Design the cover of a motor controller that sits on a drone's arm, under the rotor. It closes the housing, cools the transistors and carries a lamp. Lengths count from the housing's inboard end, heights from its rim.

- The housing is 142 x 60 mm, with 5 mm radii at the inboard end. M3 threads lie at 5 and 137 mm, 25 mm each side of the middle.
- A foam gasket, 3 mm thick, lies on the rim and wants 30 to 40 % squeeze. It has 5 mm holes round the screws.
- The transistors fill 15 x 48 mm, centred at 113.5 mm. The board's face is 12 mm below the rim. A soft thermal pad 3 mm thick covers them and wants about 10 % squeeze.
- A lens, 38 x 60 mm outside with 2 mm walls, is bonded on top, centred at 41 mm. Its lamps are on the board.

Rain and hosing. 1,200 a year.

Heat has to cross from the board to the air by the shortest way, so lid, pedestal and fins are one piece, milled from 6061-T6 bar.

Four feet, 5 mm across and 1.9 mm high, stand on the rim through the gasket's holes. They stop the lid when the foam is squeezed from 3 to 1.9 mm, by 37 %. They also fix the height of everything below.

The pedestal, 15 x 48 mm, reaches 10.2 mm down from the plate, to 8.3 mm below the rim. That leaves 3.7 mm above the bare board. Flat power transistors stand about 1 mm high, which leaves the thermal pad 2.7 mm and squeezes it by a tenth. A pedestal of 11.2 mm, counted from the bare board, would leave the pad 1.7 mm and squeeze it by 43 %. The length holds for transistors 1 mm high; taller ones need a pedestal that is shorter by the difference.

Nine fins, 2 mm thick and 6 mm high, stand 7.5 mm apart over the full width. They start at 65 mm, clear of the lens, which ends at 60, and the pedestal lies beneath them.

The lamp's window is 22 x 44 mm, which leaves 8 mm of plate all round inside the lens's outline, so its 2 mm wall is bonded on solid metal. The plate itself is 3 mm.

The part in FreeCAD (millimetres):

```python
"""Controller lid. z = 0 is the plate's underside, 1.9 mm above the housing's rim; CASE_TOP and CASE_LEDGE count from the arm's axis."""

import FreeCAD as App
import Part
from FreeCAD import Vector

CLEAR = {3: 3.4, 4: 4.5, 5: 5.5, 6: 6.6, 8: 9}
CASE_L = 142
CASE_W = 60
CASE_TOP = 43
CASE_LEDGE = 29
CASE_ROUND = 5
CASE_LID = 3
HEAVY_T = 2
LID_FEET = 1.9
FOOT_D = 5
DOWN = Vector(0, 0, -1)
SIDES = (1, -1)


def four(x, y):
    return [(i * x, j * y) for i in SIDES for j in SIDES]


def upright(shape):
    return [e for e in shape.Edges if e.BoundBox.ZLength > 0.9 * shape.BoundBox.ZLength]


def rounded(w, h, r, low, high, x=0, y=0):
    block = Part.makeBox(w, h, high - low, Vector(x - w / 2, y - h / 2, low))
    return block.makeFillet(r, upright(block))


def pins(points, z, d, depth):
    """Cylinders that go down from z."""
    return [Part.makeCylinder(d / 2, depth, Vector(x, y, z), DOWN) for x, y in points]


CASE_SCREWS = [(CASE_L / 2 + x, y) for x, y in four(CASE_L / 2 - 5, CASE_W / 2 - 5)]
BOARD_X = CASE_L / 2
LENS_X = 41
BOARD_TOP = CASE_LEDGE + HEAVY_T
BRIDGE_PAD, BRIDGE_X, BRIDGE_GAP = (15, 48, 3), BOARD_X + 42.5, 2.7  # a pedestal of the finned lid presses this pad on the transistors
BRIDGE_H = 1  # the transistors' height; the gap counts from their tops


def case_plate():
    plate = Part.makeBox(CASE_L, CASE_W, CASE_LID, Vector(0, -CASE_W / 2, 0))
    return plate.makeFillet(CASE_ROUND, [e for e in upright(plate) if e.CenterOfMass.x < 0.01])


FIN_FIRST, FIN_PITCH, FIN_T, FIN_H, FINS = 66, 7.5, 2, 6, 9

pedestal = rounded(*BRIDGE_PAD[:2], 3, BOARD_TOP + BRIDGE_H + BRIDGE_GAP - CASE_TOP - LID_FEET, 0, BRIDGE_X)
fins = [
    Part.makeBox(FIN_T, CASE_W, FIN_H, Vector(FIN_FIRST + k * FIN_PITCH - FIN_T / 2, -CASE_W / 2, CASE_LID))
    for k in range(FINS)
]
feet = pins(CASE_SCREWS, 0, FOOT_D, LID_FEET)
lid = case_plate().multiFuse([pedestal, *fins, *feet]).removeSplitter()

lid = lid.cut(rounded(22, 44, 4, 0, CASE_LID, LENS_X))
for hole in pins(CASE_SCREWS, CASE_LID, CLEAR[3], CASE_LID + LID_FEET):
    lid = lid.cut(hole)

result = lid.removeSplitter()
Part.show(result)
```
